A trailer's overrun brake works by a 50 mm drawtube that slides in two plastic guide bushes. This part holds the bushes in line. Datum: its front end face; mm.

- Bushes: 60 outside with a light press fit, 50 long, each with a flange of 66 x 4 that seats on an end face, at 0 and 203.
- Grease nipples M6 on top, 42 in from each end, reaching into the bushes.
- The axis lies 35 above a steel base plate, to which the part is fixed.
- A rubber bellows is stretched over the front end, and a steel cover laps the last 8 at the rear; both are made for 70 outside.
- Loads: 6 kN across the front bush and 3.75 kN across the rear; a towing snatch of 7.7 kN on the rear flange.
- Spray and salt outside. 1,500 a year.

Alignment decides this part. I saw 203 mm of S235 tube, 70 x 5.5, which suits the bellows and rests directly on the base plate. It is welded down first and bored afterwards, because welding would pull finished seats out of line.

The tube's own bore is 59. Each end is opened to 60 for a depth of 52, so a 50 mm bush seats on its flange and not on the bottom of the bore. Only the seats are machined; the 99 between them stays as bought.

A wall of 5 remains at the seats, enough for five turns of M6 thread at the nipples. The snatch of 7.7 kN passes from the flange to the end face, a ring from 60 to 66 with 594 mm²: 13 MPa. The welded housing is hot-dip galvanised before it is bored. The dip coats the inside too, and about 0.07 of zinc a side would close a finished seat by 0.14; so the seats and the M6 threads are cut after it, and greased.

The part in OpenSCAD (millimetres):

```openscad
/*
Housing tube.

The axis is z and the origin lies at mid-length: the front end face is at z = -101.5, and +x is up.
HOUSING_FRONT and HOUSING_END are places along the trailer, and serve only to give the length.
*/

$fn = 96;
eps = 0.01;

SIDES = [-1, 1];
HOUSING_D = 70;
HOUSING_T = 5.5;
HOUSING_FRONT = -2540;
HOUSING_END = -2337;
HOUSING_L = HOUSING_END - HOUSING_FRONT;
GUIDE_D = 60;
GUIDE_L = 50;
NIPPLE_IN = 42;

module housing_holes() {
    for (s = SIDES)
        translate([HOUSING_D / 2 - 8, 0, s * (HOUSING_L / 2 - NIPPLE_IN)])
            rotate([0, 90, 0])
                cylinder(d = 6, h = 8 + eps);
}

module guide_bores() {
    for (s = SIDES)
        translate([0, 0, s * (HOUSING_L / 2 - (GUIDE_L + 2) / 2 + eps / 2)])
            cylinder(d = GUIDE_D, h = GUIDE_L + 2 + eps, center = true);
}

difference() {
    cylinder(d = HOUSING_D, h = HOUSING_L, center = true);
    cylinder(r = HOUSING_D / 2 - HOUSING_T, h = HOUSING_L + 2 * eps, center = true);
    guide_bores();
    housing_holes();
}
```
